Behind a small flail mower, a roller keeps the cutter from digging in.

- It turns on a fixed steel axle, 15.7 mm across, held between side plates 240 mm apart.
- At the lowest cut the axle's centre is 30 mm above the ground, and the roller should just run on it.
- The edge of the mower's hood, 35 mm from the axle's centre, should scrape off clods.
- About 160 N of the mower's weight can rest on it.
- Ground speed is 1 m/s.
- It works in mud, sand and wet clippings, and nobody will grease it.
- Yearly need: 3.

Mud and no grease argue against ball bearings, which would need seals at both ends. The load is small, so I let the roller itself be the bearing.

It is turned from acetal rod, which slides on steel without lubrication and takes up little water. The outside is 60 mm, which puts it on the ground at the lowest cut and leaves 5 mm to the scraping edge.

The bore is 16 mm, so it has 0.3 mm of play on the axle. Over the whole length the pressure is 160 / (16 × 238) = 0.04 MPa. At 1 m/s the roller makes about 320 rpm, and the bore slides at only 0.27 m/s.

At 238 mm long it has 1 mm free at each side plate. The bore is drilled half way from each end, because one long drilling would wander. The outer edges have 2 mm chamfers.

CAD program (build123d, mm):

```python
"""Gauge roller."""

import math
from build123d import *

HEAD_HALF = 120
GAUGE_R = 30


def outline(*corners):
    """A sketch through corners (x, y) or (x, y, radius)."""
    points, ends, edges = [Vector(*c[:2]) for c in corners], [], []
    for i, corner in enumerate(corners):
        here, radius = points[i], corner[2] if len(corner) > 2 else 0
        back, on = (points[i - 1] - here).normalized(), (points[(i + 1) % len(points)] - here).normalized()
        half = math.radians(back.get_angle(on)) / 2
        reach = radius / math.tan(half) if radius else 0
        crown = here + (back + on).normalized() * (radius / math.sin(half) - radius) if radius else None
        ends.append((here + back * reach, crown, here + on * reach))
    for i, (start, crown, end) in enumerate(ends):
        if (start - ends[i - 1][2]).length > 1e-5:
            edges.append(Edge.make_line(ends[i - 1][2], start))
        if crown is not None:
            edges.append(Edge.make_three_point_arc(start, crown, end))
    return Face(Wire(edges))


def spin(*profile, mode=Mode.ADD):
    """Revolves a half section (radius, z) about Z."""
    revolve(Plane.XZ * outline(*profile), Axis.Z, mode=mode)


def turned(*profile):
    with BuildPart() as piece:
        spin(*profile)
    return piece.part


def both_ends(half):
    """A half section that is the same at both ends, from the part that lies above z = 0."""
    return half + [(r, -z) for r, z in half[::-1]]


half = HEAD_HALF - 1

result = turned(*both_ends([(8, half), (GAUGE_R - 2, half), (GAUGE_R, half - 2)]))
```
